This part joins a robotic mower's drive shaft to its tyres. Measure z outward along the axle from the face the inner tyre lies on.

- Hub: a brass hexagon, 18 across flats, from z −8.5 to 14.5. It has a round groove, 15 mm across, from z 1 to 5.15. The disc must hold it against turning and sliding.
- An 18 mm washer and M6 screw bear on the hexagon's outer end and need access.
- A rubber cap, its skirt 35.4 across and 8 deep, closes the hub with a light squeeze.
- Tyre: bore radius 76, clamped by eight 4.2 mm thread-forming screws at radius 87.5, which reach z −12.4.
- Room inboard: to z −15 within radius 18, to z −18 from there to radius 95, to z −14 beyond.
- Loads: 15 N m when blocked; 150 N radially at z 22.5.
- Mud, wet grass, stones.
- 6,000 a year.

Torque enters through a small hexagon and leaves at a large circle, so the hub decides the material. I mould the disc round the brass in nylon with 30 % glass. With the groove taken off, 18.85 mm of hexagon carries the load, and the peak pressure is 15,000 / (6 × 18.85 × 5.2² / 3) = 15 MPa. Nylon fills the groove and keeps the brass from sliding.

At the rim, 15 N m is only 15 / 0.0875 / 8 = 21 N per screw. Eight bosses reach z −14 with 3.4 mm cored holes for the threads.

Between hub and rim the wall is a dish about 3 mm thick, rising to z 28 at the hub. The tyre's load acts outboard of the seat and tries to tilt the disc; the dish's depth and eight ribs behind it, 2.3 mm thick at most and 1.8 mm at their free edges, resist that. The ribs point at the screws. A lip at the rim runs back to z −10 and stiffens the edge. The hub's outer bore, 34.4 mm, squeezes the cap by 0.5 mm a side and lets the washer through.

The part in build123d (millimetres):

```python
"""Wheel disc."""

from functools import cache
from math import atan2, cos, radians, sin, sqrt, tan
from build123d import *

WALL = 3
DRAFT = 1
PIN_DRAFT = 0.6
CORNER_R = WALL / 2  # inside corners between moulded walls
ROOT_R = 0.8  # at the roots of ribs and bosses
TYRE_BORE_R = 76
RIM_SCREWS = 8
RIM_SCREW_R = 87.5
HUB_FACE = 28
DISC_RIM_Z = -10
HUB_INSERT = (18, -8.5, 14.5)  # across flats, and its ends: on the shaft's shoulder, and just past the shaft's end
HUB_SOCKET = 10.05  # broached
HUB_GROOVE = (15, 1, 4.15)  # keys the insert along the axle: diameter, start, width
CUT_OUT, KEEP = Mode.SUBTRACT, Mode.INTERSECT


def outline(corners, inset=0):
    """A face through corners (u, v, radius), moved inward by inset."""
    corners = [(*c, 0)[:3] for c in corners]
    if sum(a[0] * b[1] - a[1] * b[0] for a, b in zip(corners, corners[1:] + corners[:1])) < 0:
        corners.reverse()
    points, turns = [Vector(c[0], c[1]) for c in corners], []
    for k, point in enumerate(points):
        come, go = (point - points[k - 1]).normalized(), (points[(k + 1) % len(points)] - point).normalized()
        half = atan2(come.cross(go).Z, come.dot(go)) / 2
        corner = point + Vector(-come.Y, come.X) * inset - come * inset * tan(half)
        radius = corners[k][2] and max(corners[k][2] - inset * (1 if half > 0 else -1), 0.6)
        reach = radius * tan(abs(half))
        turns.append((corner - come * reach, radius and corner + (go - come).normalized() * radius * (1 / cos(half) - 1), corner + go * reach))
    edges = []
    for k, (start, middle, end) in enumerate(turns):
        if (start - turns[k - 1][2]).length > 1e-5:
            edges.append(Edge.make_line(turns[k - 1][2], start))
        if isinstance(middle, Vector):
            edges.append(Edge.make_three_point_arc(start, middle, end))
    return Face(Wire(edges))


def rect(u0, u1, v0, v1, radius=0):
    return [(u0, v0, radius), (u1, v0, radius), (u1, v1, radius), (u0, v1, radius)]


def plan(corners, z=0, inset=0):
    return Pos(0, 0, z) * outline(corners, inset)


def section(corners):
    """Half a section (r, z) to revolve about z."""
    return Plane.XZ * outline(corners)


def prism(corners, start, end, draft=DRAFT, inset=0, along="z"):
    """The outline carried from start to end along an axis, narrowing by the draft. It is (x, y) along z, (x, z) along y and (y, z) along x."""
    plane, way = {"z": (Plane.XY, 1), "y": (Plane.XZ, -1), "x": (Plane.YZ, 1)}[along]
    face = outline(corners, inset)
    solid = Solid.extrude_taper(face, (0, 0, abs(end - start)), draft) if draft else Solid.extrude(face, (0, 0, abs(end - start)))
    if way * (end - start) < 0:
        solid = solid.mirror(Plane.XY)
    return plane.offset(way * start).location * solid


def peg(root, tip, d, draft=0):
    """A round bar, d across at its tip and widening by the draft toward its root."""
    run = Vector(tip) - Vector(root)
    plane = Plane(root, z_dir=run)
    return Solid.make_cone(d / 2 + run.length * tan(radians(draft)), d / 2, run.length, plane) if draft else Solid.make_cylinder(d / 2, run.length, plane)


def post(x, y, root, tip, d, draft=0):
    return peg((x, y, root), (x, y, tip), d, draft)


def cored(mouth, end, d):
    """A moulded hole, d across at its mouth and narrowing by its pin's draft."""
    return peg(mouth, end, d - 2 * (Vector(end) - Vector(mouth)).length * tan(radians(PIN_DRAFT)), PIN_DRAFT)


def pilot(x, y, mouth, end, d):
    return cored((x, y, mouth), (x, y, end), d)


def ring_of(radius, count, phase=0):
    return [(radius * cos(radians(phase + 360 * k / count)), radius * sin(radians(phase + 360 * k / count))) for k in range(count)]


def hexagon(across):
    return ring_of(across / sqrt(3), 6)


def inside_corners(part, where=lambda point: True):
    """The sharp inside edges of a part whose middles lie where it is asked."""
    sides, corners = {}, []
    for face in part.faces():
        for edge in face.edges():
            sides.setdefault(edge, []).append((face, edge))
    for (face, edge), (other, _) in (faces for faces in sides.values() if len(faces) == 2):
        point = edge @ 0.5
        if where(point) and face.normal_at(point).cross(other.normal_at(point)).dot(edge % 0.5) < -sin(radians(30)):
            corners.append(edge)
    return corners


RIM_HOLES = ring_of(RIM_SCREW_R, RIM_SCREWS)


def spokes(inner, outer, root, tip, count, phase, thick=2.4):
    return [Rot(0, 0, phase + 360 * k / count) * prism(rect(inner, outer, -thick / 2, thick / 2), root, tip, 0.5) for k in range(count)]


@cache
def make_hub_insert():
    """Takes the gear shaft's hexagon, and is clamped between the shaft's shoulder and the wheel washer."""
    (across, start, end), (groove, groove_z, width) = HUB_INSERT, HUB_GROOVE
    with BuildPart() as insert:
        extrude(plan(hexagon(across), start), end - start)
        revolve(section(rect(groove / 2, across, groove_z, groove_z + width)), Axis.Z, mode=CUT_OUT)
        extrude(plan(hexagon(HUB_SOCKET), start), end - start, mode=CUT_OUT)
    return insert.part


@cache
def make_wheel_disc():
    bore, (_, start, end), groove = TYRE_BORE_R - 0.4, HUB_INSERT, HUB_GROOVE[0]
    dish = [(bore, 0), (bore - 0.3, 12, 3), (20.5, HUB_FACE), (17.2, HUB_FACE)]
    with BuildPart() as ribs:
        add(spokes(11.5, bore - 2, 30, -2, RIM_SCREWS, 0))
        revolve(section([(11, -3), (bore - 1, -3), (bore - 2, 10.5), (18.8, HUB_FACE - 2), (18.8, end - 2), (11, end - 2)]), Axis.Z, mode=KEEP)
    with BuildPart() as disc:
        revolve(section([(99, DISC_RIM_Z), (98.6, 0), *dish, (17.2, HUB_FACE - 3), (17.1, end), (groove / 2, end), (groove / 2, start), (12.6, start), (13, end - 3.5), (20, end - 3.5),
                         (20.3, HUB_FACE - 3.3), (bore - 3.3, 9.6), (bore - 3, -3.5), (96, -3.5), (96.3, DISC_RIM_Z)]), Axis.Z)
        fillet(inside_corners(disc.part), CORNER_R)
        add(ribs.part)
        add([post(x, y, -1, -14, 8.5, 1) for x, y in RIM_HOLES])
        fillet(inside_corners(disc.part), ROOT_R)
        add([pilot(x, y, 0, -14, 3.4) for x, y in RIM_HOLES], mode=CUT_OUT)
        add(make_hub_insert(), mode=CUT_OUT)  # moulded round it
    return disc.part


result = make_wheel_disc()
```
